- This piece spaces a mower's idler pulley off its arm and carries the clamping force of the bolt. It doesn't turn.
- Datum: the side face of the bearing's inner ring. The arm's flat face is 12 mm outward from it.
- Inner ring: bore 16.992 to 17.000 mm, 12 mm wide, corners 0.6 mm, side face 24.4 mm across. Beyond that diameter things turn.
- The piece must stay in the ring unaided until it is bolted up, but more than 0.03 mm of interference would use up the bearing's play.
- A similar piece enters from the far side, and the two mustn't meet. Each has half of the ring's width.
- Bolt: 3/8 in (9.525 mm), tightened to 22 kN.
- Outdoors, wet.
- Quantity: 100,000 a year.

A round part with one close fit suits an automatic lathe: 11SMnPb30 bar, zinc plated against the wet. The collar is 12 mm long, which sets the distance to the arm.

Its spigot finishes at 17.010 ±0.009 mm over the zinc, so it is 0.001 to 0.027 mm tight. It is 5.7 mm long and stops 0.3 mm short of the ring's middle, so the shoulder always seats first. A 0.8 mm lead-in at 20 degrees starts it straight, and the 0.5 mm radius at the shoulder clears the ring's 0.6 mm corner.

The collar is 22.2 mm across, 1.1 mm a side inside the ring's edge, so it touches nothing that turns. The shoulder bears from 18.2 mm outward: 22,000 / 127 mm² = 173 MPa. At the arm, inside the chamfers, it is 91 MPa.

The bore is 9.8 mm, a stock drill size that clears the bolt by 0.27 mm.

The model, in CadQuery:

```python
"""Long bushing."""

import math
import cadquery as cq

BEARING_BORE = 17
BEARING_W = 12
HUB_D = 22.2
LONG_COLLAR = 12
BORE = 9.8  # clears a 3/8 in bolt
SPIGOT_TIGHT = 0.01  # once plated (k7), just keeps the bushing in the 6203 inner ring until it is bolted
SPIGOT_D = BEARING_BORE + SPIGOT_TIGHT  # finished, with its zinc
SPIGOT_GAP = 0.6  # lets both shoulders seat
SPIGOT_L = (BEARING_W - SPIGOT_GAP) / 2
SEAT_R = 0.5  # clears the corner of the inner ring
LEAD_L = 0.8
LEAD_ANGLE = 20
BORE_CHAMFER = 0.5
HUB_CHAMFER = 0.8
collar = LONG_COLLAR

bore, spigot, hub = BORE / 2, SPIGOT_D / 2, HUB_D / 2
lead = LEAD_L * math.tan(math.radians(LEAD_ANGLE))

bushing = (
    cq.Workplane("XZ")
    .moveTo(bore + BORE_CHAMFER, -SPIGOT_L)
    .lineTo(spigot - lead, -SPIGOT_L)
    .lineTo(spigot, LEAD_L - SPIGOT_L)
    .lineTo(spigot, -SEAT_R)
    .tangentArcPoint((SEAT_R, SEAT_R), relative=True)
    .lineTo(hub, 0)
    .lineTo(hub, collar - HUB_CHAMFER)
    .lineTo(hub - HUB_CHAMFER, collar)
    .lineTo(bore + BORE_CHAMFER, collar)
    .lineTo(bore, collar - BORE_CHAMFER)
    .lineTo(bore, BORE_CHAMFER - SPIGOT_L)
    .close()
    .revolve(360, (0, 0, 0), (0, 1, 0))
)

result = bushing
```
